An empty toilet frame must not lift when someone grabs it from the side. Design the foot that holds each leg to smooth tile.

The leg is a coated steel tube, 28.1 mm in diameter, whose lower end is 14 mm above the floor. A steel washer, 32 mm across and 1.5 mm thick, is welded under it. The washer has a 10.5 mm hole, so the tube is open to the air.

Loads: up to 1,110 N down, and about 150 N up during a sideways grab, if two feet share the pull equally. The foot must stay on the leg when pulled, yet a carer must be able to free it from the floor by hand. Keep within 60 mm of the leg's axis, since the toilet pan is near. Floors are wiped with household cleaners. We use 160,000 a year.

Holding 150 N at an assumed 30 kPa of suction needs a sealed radius of 40 mm. I make the cup 96 mm across with a 46 mm sealed radius, which holds π × 46² × 0.03 = 200 N. A 3.5 mm floor under the washer closes the cup, so no air comes down the tube.

The material is EPDM, which stands up to water and cleaners. The foot is compression moulded, with the parting above the sealing lip so that no flash breaks the seal.

The hub rises 16 mm up the leg, and its 27 mm bore squeezes the tube. A groove 32 mm across takes the washer, whose rim pulls on the groove's roof when the leg is lifted. To come off the mould core, the bore stretches from 27 to 32 mm, or 19 %, which the rubber allows. A small lead-in at the top helps the hub over the washer.

Three tabs near the rim, tapered to leave the mould, let fingers peel the edge up and admit air.

CAD program (CadQuery, mm):

```python
"""Suction foot. A closed cup under a hub whose groove holds the leg's washer both ways; the tabs peel its rim off the floor."""

import cadquery as cq

SLEEVE_D = 28
SLEEVE_Z = 14
FOOT_D, RIM_H, HUB_D, HUB_TOP = 96, 2, 34, 30
CUP_TOP, CUP_R, HUB_BLEND = 19, 90, 7
CUP_RISE, SEAL_W, HUB_GRIP = 9, 2, 1
HUB_LEAD, HUB_LEAD_H = 0.9, 2  # lead-in at the hub's mouth
WASHER_D = 32
WASHER_T = 1.5
GROOVE_R, BEAD_ROOM = 0.5, 0.5  # corners of the hub's groove for the washer, and its chamfer over the weld
TABS, TAB_AT, TAB_TOP, TAB_L, TAB_T, TAB_DRAFT = 3, 37.5, 21, 9, 4.5, 5

rim, hub, bore, floor = FOOT_D / 2, HUB_D / 2, (SLEEVE_D - HUB_GRIP) / 2, SLEEVE_Z - WASHER_T


def round_corners(face, radius, *corners):
    """Round the corners of a face in the XZ plane that lie at the given (x, z) points."""
    points = [cq.Vector(x, 0, z) for x, z in corners]
    vertices = [v for v in face.Vertices() if any((v.Center() - p).Length < 1e-3 for p in points)]
    return face.fillet2D(radius, vertices)


outline = (
    cq.Workplane("XZ")
    .polyline([
        (rim, RIM_H), (rim - 0.3, 0), (0, 0), (0, floor), (WASHER_D / 2, floor), (WASHER_D / 2, SLEEVE_Z),
        (bore + BEAD_ROOM, SLEEVE_Z), (bore, SLEEVE_Z + BEAD_ROOM), (bore, HUB_TOP - HUB_LEAD_H),
        (bore + HUB_LEAD, HUB_TOP), (hub, HUB_TOP), (hub + 0.3, CUP_TOP),
    ])
    .radiusArc((rim, RIM_H), CUP_R)
    .close()
)
half = cq.Face.makeFromWires(outline.val())
half = round_corners(half, GROOVE_R, (WASHER_D / 2, floor), (WASHER_D / 2, SLEEVE_Z))
half = round_corners(half, HUB_BLEND, (hub + 0.3, CUP_TOP))
half = round_corners(half, 0.8, (bore + HUB_LEAD, HUB_TOP), (hub, HUB_TOP))
foot = cq.Workplane("XZ").add(half.outerWire()).toPending().revolve(360, (0, 0, 0), (0, 1, 0))

# drawn on top, widening downwards
tab = (
    cq.Workplane("YX", origin=(0, 0, TAB_TOP))
    .sketch()
    .rect(TAB_T, TAB_L)
    .vertices()
    .fillet(1.5)
    .finalize()
    .extrude(TAB_TOP - RIM_H, taper=-TAB_DRAFT)
    .faces(">Z")
    .edges()
    .fillet(1.2)
)
for i in range(TABS):
    foot = foot.union(tab.translate((TAB_AT, 0, 0)).rotate((0, 0, 0), (0, 0, 1), i * 360 / TABS))

# the arc is level at the axis
hollow_r = ((rim - SEAL_W) ** 2 + CUP_RISE ** 2) / (2 * CUP_RISE)
hollow = (
    cq.Workplane("XZ")
    .moveTo(0, CUP_RISE)
    .radiusArc((rim - SEAL_W, 0), hollow_r)
    .lineTo(0, 0)
    .close()
    .revolve(360, (0, 0, 0), (0, 1, 0))
)

result = foot.cut(hollow)
```
